In a water cannon's turning joints, a rubber O-ring on a fixed spindle seals against the housing that turns around it. The housing is aluminium, and grit in the fire water would soon score it. Design a renewable running surface for the seal.

Measured from the inner bearing's face, the housing has a 64 mm bore from 4 to 14 mm deep. It ends at a shoulder, where the bore narrows to 60. The spindle is 59.7 mm in diameter. Its O-ring, 55 x 3, sits centred at 10 and enters from the bearing side when the joint is put together.

Pressure reaches 12 bar. The joint turns slowly, up to 10 degrees a second, and may warm from 20 to 80 °C. No water may pass behind the piece. Each robot has two such joints, so we need 240 a year.

The seal needs a hard, smooth face that fire water does not corrode. I turn a ring from 316 stainless tube, 10 mm long and 60 mm in bore, and polish it where the O-ring runs.

Its outside is 64.06 mm, so it sits in the bore with 0.06 mm of interference. Aluminium grows more than stainless steel: over 60 degrees the fit loses about 7e-6 x 64 x 60 = 0.027 mm, so more than half of it remains. The housing is warmed for pressing in. Anaerobic compound on the sleeve's back closes the leak path there.

At the end where the O-ring enters, the bore opens to 62 mm over 1.7 mm, at 30 degrees a side. The ring is squeezed gradually and is not cut by an edge. This lead-in stops well short of the seal's running place. A 0.5 mm chamfer on the outside helps the sleeve start into its bore.

The part in CadQuery (millimetres):

```python
"""Wear sleeve. z = 0 is the end where the O-ring enters, 4 mm from the inner bearing's face; z runs deeper into the housing."""

from math import radians, tan
import cadquery as cq

SPINDLE_D = 60
LEAD_IN = (1, 30)
WEAR_D = 64
WEAR_L = 10
WEAR_PRESS = 0.06


def lead_in(d):
    """At the mouth of a bore that a seal enters; the bore runs from z = 0 along +z."""
    depth = LEAD_IN[0] / tan(radians(LEAD_IN[1]))
    return (
        cq.Workplane("XZ")
        .polyline([(0, 0), (d / 2 + LEAD_IN[0], 0), (d / 2, depth), (0, depth)])
        .close()
        .revolve(360, (0, 0), (0, 1))
    )


def make_wear_sleeve():
    # pressed into the warmed housing on anaerobic compound, which seals its back
    return (
        cq.Workplane("XY")
        .circle((WEAR_D + WEAR_PRESS) / 2)
        .extrude(WEAR_L)
        .faces(">Z")
        .edges()
        .chamfer(0.5)
        .cut(cq.Workplane("XY").circle(SPINDLE_D / 2).extrude(WEAR_L))
        .cut(lead_in(SPINDLE_D))
    )


result = make_wear_sleeve()
```
